Two vacuum tanks are screwed to the outer face of a lifting arm's side plate, and need a cover against knocks and hands. Zero is the plate's lower front corner; x runs back, z up.

- Tanks: 88 mm diameter, 330 mm long, axes 53 mm off the plate. One lies level with its middle at x 245, z 368. The other stands upright at x 472, z 297.
- Plate: 585 mm long. Its top rises from z 403 at the front to 512 at x 360, then runs level. Behind the cover, two windows in it open onto the arm's moving parts: x 50 to 365, z 157 to 292, and x 495 to 540, z 152 to 462. A third, x 60 to 310, z 64 to 120, lets hoses into the arm's head; one of 6 mm comes from the rear, outside the cover, and enters near x 310, z 81.
- M5 threads for this part at (52, 40), (256, 40), (546, 132) and (546, 482).
- One flat blank must also make the opposite-hand cover, which needs three 18 mm holes for hoses in its underside, at x 155, 200 and 245, 51 mm off the plate.
- 120 a year of this hand.

The tanks stand 97 mm off the plate. A cover 101 mm deep in 1.5 mm sheet leaves 2.5 mm over them. It carries no load, so laser-cut and folded DC01 is enough, and no press tool is needed.

The flat face follows the plate's sloping top. Walls are folded along the underside at the front, the rear, the top, the slope and the front edge. The blank has no wall for the stepped edge below the upright tank. Left open, that edge would not keep hands out: beside the tank would be a gap of 152 by 99 mm, and 49 mm above it a window onto moving parts. So a 1.5 mm strip, 93 mm wide and bent to the step's 56 and 258 mm, is welded along that edge flush with the flat face. This leaves 8 mm at the plate, but the hose window runs on past the step, and a corner of it, 34 by 44 mm, would still let fingers in under the strip. So a flat piece of the same sheet, 46 mm long and 56 mm high, is welded to the strip's edge at the plate, in the corner of the step. It leaves 6.5 mm at the plate and reaches 12 mm past the window to the rear and below. The 6 mm hose slips into an 8 mm wide slot from its rear edge as the cover is put on. The shared blank stays as it is. Only the front underside and the rear wall have lips, 20 mm wide and turned outward, so all four screws can be reached from outside with the cover in place.

Walls stop 1 mm short of each corner, so that they fold without tearing and need no welding. The three 18 mm holes come with the shared blank and are simply unused on this side. Edges are broken by 0.3 mm on the flat blank, and on the strip and the flat piece before they are welded.

The model, in FreeCAD:

```python
"""Far cover. Here x runs back and y up, with the plate's lower front corner at (-160, 778); the plate's face is z 0, and the cover stands out to z -101."""

import FreeCAD as App
import Part
from FreeCAD import Vector


EDGE_BREAK = 0.3  # on the cut edges of plates and covers that a hand or a hose meets
COVER_T, COVER_R, COVER_DEPTH, COVER_LIP, COVER_RELIEF = 1.5, 1.5, 101, 20, 1
COVER = [(-126, 830), (116, 830), (116, 886), (374, 886), (374, 1284), (198, 1284), (-126, 1177)]
COVER_SCREWS = [(-108, 818), (96, 818), (386, 910), (386, 1260)]
COVER_HOLES, COVER_HOLE_D, COVER_HOLE_OUT = (-5, 40, 85), 18, 51
STEP_STRIP_W, STEP_PIECE_L = 93, 46  # they keep hands out at the stepped edge: a bent strip, and a flat piece over the end of the hose window
STEP_SLOT = (22, 8, 859.5)  # in the flat piece, for a 6 mm hose: depth, width, height of its middle


def outline(z, *points):
    corners = [Vector(p[0], p[1], z) for p in points]
    return Part.Face(Part.makePolygon(corners + corners[:1]))


def folded(thickness, radius, *points):
    """Section of folded sheet, from the corners of its middle line; the bends are square."""
    ways = [(b - a).normalize() for a, b in zip(points, points[1:])]
    normal = ways[0].cross(ways[1])
    middle = radius + thickness / 2
    edges, starts, ends = [], [], []
    for side in (thickness / 2, -thickness / 2):
        start = points[0] + normal.cross(ways[0]) * side
        end = points[-1] + normal.cross(ways[-1]) * side
        starts.append(start)
        ends.append(end)
        for corner, u, v in zip(points[1:], ways, ways[1:]):
            centre = corner + (v - u) * middle
            r = middle - side * u.cross(v).dot(normal)
            a, b, c = centre - v * r, centre + (u - v).normalize() * r, centre + u * r
            edges += [Part.LineSegment(start, a).toShape(), Part.Arc(a, b, c).toShape()]
            start = c
        edges.append(Part.LineSegment(start, end).toShape())
    edges += [Part.LineSegment(*starts).toShape(), Part.LineSegment(*ends).toShape()]
    return Part.Face(Part.Wire(Part.sortEdges(edges)[0]))


def cut_edges(sheet, thickness):
    """The edges along the cut rim of a folded sheet, on both of its faces."""
    rim = [face for face in sheet.Faces if 2 * face.Area < thickness * face.OuterWire.Length]
    return [edge for face in rim for edge in face.Edges if edge.Length > 1.01 * thickness]


COVER_WALLS = {0: COVER_LIP, 3: COVER_LIP, 4: 0, 5: 0, 6: 0}  # edges of COVER that are folded, and their lips


def cover_face():
    """Corners of the cover's flat face, inside the bends."""
    lines = []
    for k, (a, b) in enumerate(zip(COVER, COVER[1:] + COVER[:1])):
        a, b = Vector(a[0], a[1], 0), Vector(b[0], b[1], 0)
        way = (b - a).normalize()
        inset = COVER_R + COVER_T if k in COVER_WALLS else 0
        lines.append((a + Vector(-way.y, way.x, 0) * inset, way))
    return [p + u * ((q - p).cross(v).z / u.cross(v).z) for (p, u), (q, v) in zip(lines[-1:] + lines, lines)]


def cover_walls():
    """Each wall: where it starts on the face's edge, its direction, its length and its lip."""
    face = cover_face()
    walls = []
    for k, lip in COVER_WALLS.items():
        run = face[(k + 1) % len(face)] - face[k]
        way = Vector(run).normalize()
        walls.append((face[k] + way * COVER_RELIEF, way, run.Length - 2 * COVER_RELIEF, lip))
    return walls


def make_near_cover():
    top, out, low = COVER_DEPTH - COVER_T / 2, COVER_R + COVER_T / 2, COVER_T / 2
    face = outline(COVER_DEPTH, *cover_face()).extrude(Vector(0, 0, -COVER_T))
    walls = []
    for start, way, length, lip in cover_walls():
        across = Vector(way.y, -way.x, 0)
        leg = [(out, low), (out + low + lip, low)] if lip else [(out, 0.5)]
        corners = [start + across * x + Vector(0, 0, z) for x, z in [(-2, top), (out, top)] + leg]
        walls.append(folded(COVER_T, COVER_R, *corners).extrude(way * length))
    cover = face.fuse(walls).removeSplitter()
    cover = cover.makeChamfer(EDGE_BREAK, cut_edges(cover, COVER_T))  # brushed on the flat blank
    holes = [Part.makeCylinder(6.5 / 2, COVER_T, Vector(x, y, 0)) for x, y in COVER_SCREWS]
    holes += [
        Part.makeCylinder(COVER_HOLE_D / 2, 2 * COVER_T, Vector(x, COVER[0][1], COVER_HOLE_OUT), Vector(0, 1, 0))
        for x in COVER_HOLES
    ]
    return cover.cut(holes)


def step_sheet(section, depth):
    """A sheet that helps to close the stepped edge, from its section."""
    sheet = section.extrude(Vector(0, 0, depth))
    return sheet.makeChamfer(EDGE_BREAK, cut_edges(sheet, COVER_T))


def make_step_strip():  # welded along the stepped edge, flush with the flat face
    (x, low), (_, high), (rear, _) = COVER[1:4]
    x, high = x + COVER_T / 2, high - COVER_T / 2
    z = COVER_DEPTH - STEP_STRIP_W
    return step_sheet(folded(COVER_T, COVER_R, Vector(x, low, z), Vector(x, high, z), Vector(rear, high, z)), STEP_STRIP_W)


def make_step_piece():  # welded to the strip's edge at the plate
    (x, low), (_, high) = COVER[1:3]
    rear, (deep, wide, middle) = x + STEP_PIECE_L, STEP_SLOT
    slot = [(rear, middle - wide / 2), (rear - deep, middle - wide / 2), (rear - deep, middle + wide / 2), (rear, middle + wide / 2)]
    return step_sheet(outline(COVER_DEPTH - STEP_STRIP_W - COVER_T, (x, low), (rear, low), *slot, (rear, high), (x, high)), COVER_T)


part = make_near_cover().fuse([make_step_strip(), make_step_piece()]).removeSplitter()

result = part.mirror(Vector(0, 0, 0), Vector(0, 0, 1))
Part.show(result)
```
